The rails inside a robot's fixed lift column shed wear, and this cover closes the near edge of the column's open front, which is 440 mm wide and 561 mm high. Measured from the column's centreline and underside, a slider 16 mm thick runs up and down through the front at 150 mm, a solid post closes the side and has its outer face at 220 mm, and an access plate 66 mm deep and 72 mm high lies on that face, centred 41 mm behind the front and 312 mm up. The post, the 10 mm floor plate and the 12 mm top plate are flush at the front, and their edges under the cover's bends are chamfered 1.5 mm. M4 threads for the cover are in the front, 213 mm out at 102 and 192 mm up and 177 mm out at 5 mm up; in the post's outer face, 7 mm behind the front at 269 and 537 mm up; and in the top, 177 mm out and 8.5 mm behind the front. The lift's moving column passes 8.5 mm in front of the front face, the cover bears only its own weight, and 200 are needed a year.

Only a narrow strip is open here, between the slider and the post, so the cover is one sheet of 1.5 mm 5052-H32, laser cut, folded twice and anodised. With the 2.2 mm heads of its M4 button screws it stands out 3.7 mm, which leaves 4.8 mm to the moving column.

Its inner edge is 160 mm from the centreline, 2 mm from the slider, to keep the slot small. The side fold is only 19.5 mm deep, because the post is already the wall. It wraps the corner and stiffens the long strip. A 16 mm fold at the top lies on the top plate and closes the upper end. It stops 15 mm short of the post's outer face, so the two bends don't run into each other.

The side fold is notched round the access plate with 0.5 mm of play. Both sheets then lie flat on the post, and the plate comes off for greasing while the cover stays on.

The model, in OpenSCAD:

```openscad
// Near cover. x = 0 is the column's back and y = 0 its centreline, with this cover on -y;
// z = 0 is the top of the floor plate, 10 mm above the column's underside.

$fn = 96;

COLUMN_HALF = 220;
COLUMN_H = 539;  // height between floor plate and top plate
WEB_T = 14;
WEB_MID = COLUMN_HALF - WEB_T / 2;
SHEET = 1.5;
FIXED_D = 101.5;
FIXED_FLOOR = 10;
FIXED_TOP = 12;
FIXED_RAIL = [-10.5, 150];
SLOT_W = 20;
COVER_TOP = 16;
COVER_SIDE = 19.5;
COVER_END = 205;
FIXED_ACCESS = [-60.5, 302];
FIXED_ACCESS_SIZE = [66, 72];
ACCESS_CORNER = 10;
M4_CLEAR = 4.5;
eps = 0.01;

slot = -(FIXED_RAIL[1] + SLOT_W / 2);
front = -FIXED_D - SHEET;
side = -COLUMN_HALF - SHEET;
high = COLUMN_H + FIXED_TOP + SHEET;
top = high - 2 * SHEET;

COVER_TOP_SCREWS = [[-93, -177, high]];
COVER_SIDE_SCREWS = [for (z = [259, 527]) [-94.5, side, z]];
COVER_FRONT_SCREWS = [for (p = [[WEB_MID, 92], [WEB_MID, 182], [177, -5]]) [front, -p[0], p[1]]];


// A bend with its leg along y, on the outer corner of a sheet that lies toward x.
module fold(length, leg, t = SHEET) {
    linear_extrude(length) {
        intersection() {
            translate([2 * t, 2 * t])
                difference() {
                    circle(2 * t);
                    circle(t);
                }
            square(2 * t);
        }
        translate([0, 2 * t])
            square([t, leg - 2 * t]);
        // root of the bend, lapped into the sheet
        translate([2 * t - eps, 0])
            square([2 * eps, t]);
    }
}

// Clearance holes through the sheet; turn points z out of the entry face.
module clear(points, turn = [0, 0, 0]) {
    for (p = points)
        translate(p)
            rotate(turn)
                translate([0, 0, -SHEET - eps])
                    cylinder(h = SHEET + 2 * eps, d = M4_CLEAR);
}

// A sheet over the fixed column's front, folded onto the top plate.
module cover_front() {
    translate([front, side + 2 * SHEET, -FIXED_FLOOR])
        cube([SHEET, slot - side - 2 * SHEET, top + FIXED_FLOOR]);
    translate([front, slot, high])
        rotate([90, 90, 0])
            fold(COVER_END + slot, COVER_TOP);
}

module side_cover() {
    difference() {
        union() {
            cover_front();
            translate([front, side, top])
                rotate([180, 0, 90])
                    fold(top + FIXED_FLOOR, COVER_SIDE);
        }
        clear(COVER_TOP_SCREWS);
        clear(COVER_FRONT_SCREWS, [0, -90, 0]);
        clear(COVER_SIDE_SCREWS, [90, 0, 0]);
    }
}

module access() {
    translate([FIXED_ACCESS[0], -COLUMN_HALF, FIXED_ACCESS[1]])
        rotate([90, 0, 0])
            linear_extrude(4, center = true)
                offset(r = ACCESS_CORNER)
                    square([FIXED_ACCESS_SIZE[0] + 1 - 2 * ACCESS_CORNER,
                            FIXED_ACCESS_SIZE[1] + 1 - 2 * ACCESS_CORNER], center = true);
}

difference() {
    side_cover();
    access();
}
```
